This plate carries a loader's lifting ram on the side of its arm. Datum is the drive pinion's axis, with heights along the ram.

On the ram's side, four flanged guide blocks (70 × 88 mm, M8 on 57 × 45) sit at heights -310 and +40, 95 mm either side. On the other side, a 180 mm square arm is welded across from -279 to -99. A gearbox plate, 180 × 150 mm, bolts on there with four M8 at heights ±77, ±42 sideways; its 64 mm pinion passes through. Gussets 10 mm thick, flush with the plate's side edges, are welded to plate and arm; they reach up to +81 and down to -367.

Smaller neighbours, with sideways places positive towards the ram's rack:
- A block that adjusts the mesh sits on the arm's side, on two M6 at heights ±18, -92 sideways.
- A felt pinion that oils the rack hangs on the ram's side, from an M6 screw through the plate at height +78, +12 sideways.
- Oil lines pass through a 20 mm hole at height -55, +105 sideways. Two clips hold them on the ram's side, each on an M5: at height -110, +119 sideways, and at height -69, +50 sideways.
- A plate with three switches is screwed to the side edge at +150, with two M5 at heights -219 and -159, 7 mm from the block seat.

A falling ram lands its top pad at height +90 with 80 kN. The pad is 150 × 24 mm, and its screws at ±65 mm mustn't be struck. Rising, a 100 mm wide buffer must meet the plate at -300 with up to 36 kN.

20 a year.

Guide blocks need one flat, straight seat, and welding would spoil it. So the S235 plate is plasma-cut and welded to the arm first, and the block seat is milled afterwards. The seat leaves 24 mm of plate and a 5 mm shoulder along one edge, which aligns two of the blocks.

The plate is 300 mm wide and 460 mm high. Its upper edge has a raised middle, 108 mm wide and 9 mm high. The falling pad lands there, just over 30 MPa on the strip, and its screws stay clear.

Below, a notch 106 mm wide and 70 mm deep lets the 100 mm buffer in as far as -300, while the plate beside it still backs the lower blocks.

A 76 mm hole clears the pinion by 6 mm all round, which leaves room to set the mesh. Block screws are sunk from the arm's side.

CAD program (CadQuery, mm):

```python
"""Head plate, drawn lying down: x is the height from the pinion's axis, y is sideways, positive towards the ram's rack.
The block seat is at z = 0, and the arm's side at z = 24."""

import math
import cadquery as cq

faced_t = 24
block_w = 70
block_holes_along = 45
block_holes_across = 57
shoulder_h = 5  # reference edge for the blocks of the master rail
z_rail_y = 95
module = 2
pinion_teeth = 30
pinion_r = module * pinion_teeth / 2
lead_in = 0.5
felt_teeth = 18
felt_x = 78
felt_r = module * felt_teeth / 2
felt_y = pinion_r - felt_r
mount_slot_x = 77
mount_slot_y = 42
pinion_way_d = 76
adjuster_y = -92
adjuster_holes_l = 36
carriage_near = -450
carriage_far = 120
head_w, head_above, head_below = 300, 90, 370
head_notch_w, head_notch_l = 106, 70
anvil_w, anvil_h = 108, 9  # the top buffer lands on the middle of the upper edge, between its screws
z_block_rows = (-310, 40)
oil_way_d = 20
head_oil_way = (-55, 105)
line_clip_reach = 14
oil_clip_offset = 55
switch_plate_holes_l = 60
switch_screw_z = 7
z_switch_at = -189
PITCH = {4: 0.7, 5: 0.8, 6: 1, 8: 1.25, 10: 1.5, 12: 1.75, 16: 2, 20: 2.5}
CLEARANCE = {4: 4.5, 5: 5.5, 6: 6.6, 8: 9, 12: 13.5, 16: 17.5}  # ISO 273
COUNTERBORE = {5: 10, 6: 11, 8: 15, 12: 20, 16: 26}  # DIN 974
drill_point = 118
UP = (0, 0, 1)
DOWN = (0, 0, -1)
REAR = (0, 1, 0)


def pair(span, middle=0):
    return middle - span / 2, middle + span / 2


def tap_blind(plate, size, depth, spots, face):
    """Cuts blind tapped holes into the plate, from spots on the face that looks that way."""
    pitch = PITCH[size]
    r = round(size - pitch, 1) / 2
    drilled = depth + 3 * pitch
    tip = r / math.tan(math.radians(drill_point / 2))
    hole = (
        cq.Workplane("XZ")
        .polyline([(0, 0), (size / 2, 0), (size / 2, -depth), (r, -depth), (r, -drilled), (0, -drilled - tip)])
        .close()
        .revolve(360, (0, 0), (0, 1))
        .val()
    )
    for spot in spots:
        plate = plate.cut(cq.Workplane(obj=hole.moved(cq.Plane(origin=spot, normal=face).location)))
    return plate


# outline
side = [(-head_below, -head_w / 2), (head_above - anvil_h, -head_w / 2), (head_above - anvil_h, -anvil_w / 2 - 3), (head_above, -anvil_w / 2)]
head = (
    cq.Workplane("XY", origin=(0, 0, -shoulder_h))
    .polyline(side + [(x, -y) for x, y in reversed(side)])
    .close()
    .extrude(shoulder_h + faced_t)
    .edges("|Z")
    .filter(lambda e: abs(abs(e.Center().y) - (anvil_w / 2 + 3)) < 1)
    .fillet(3)
)
notch = (
    cq.Workplane("XY", origin=(-head_below, 0, -shoulder_h))
    .rect(2 * head_notch_l, head_notch_w)
    .extrude(shoulder_h + faced_t)
    .edges("|Z")
    .fillet(3)
)
pinion_way = cq.Workplane("XY", origin=(0, 0, -shoulder_h)).circle(pinion_way_d / 2).extrude(shoulder_h + faced_t)
head = head.cut(notch).cut(pinion_way)

# the guide blocks' seat, up to the shoulder for the master rail's blocks
edge = z_rail_y + block_w / 2
seat = (
    cq.Workplane("YZ")
    .polyline([(-2 * edge, 0), (-2 * edge, -shoulder_h), (edge + lead_in, -shoulder_h), (edge, lead_in - shoulder_h), (edge, 0)])
    .close()
    .extrude(carriage_far - carriage_near, both=True)
)
head = head.cut(seat)

# guide blocks, gearbox plate, felt axle and oil lines
blocks = [
    (x, y)
    for row in z_block_rows
    for rail in pair(2 * z_rail_y)
    for x in pair(block_holes_along, row)
    for y in pair(block_holes_across, rail)
]
head = (
    head.copyWorkplane(cq.Workplane("XY", origin=(0, 0, faced_t)))
    .pushPoints(blocks)
    .cboreHole(CLEARANCE[8], COUNTERBORE[8], 9)
    .rarray(2 * mount_slot_x, 2 * mount_slot_y, 2, 2)
    .hole(8)
    .pushPoints([(felt_x, felt_y)])
    .cboreHole(CLEARANCE[6], COUNTERBORE[6], 7)
    .pushPoints([head_oil_way])
    .hole(oil_way_d)
)

# adjuster
head = tap_blind(head, 6, 14, [(x, adjuster_y, faced_t) for x in pair(adjuster_holes_l)], UP)

# switch plate
head = tap_blind(head, 5, 12, [(x, head_w / 2, switch_screw_z) for x in pair(switch_plate_holes_l, z_switch_at)], REAR)

# oil clips, which hold the oil lines flat on the guide blocks' side of the plate, clear of rack and rails
oil_x, oil_y = head_oil_way
oil_clips = [(oil_x - oil_clip_offset, oil_y + line_clip_reach, 0), (oil_x - line_clip_reach, oil_y - oil_clip_offset, 0)]
head = tap_blind(head, 5, 10, oil_clips, DOWN)

result = head
```
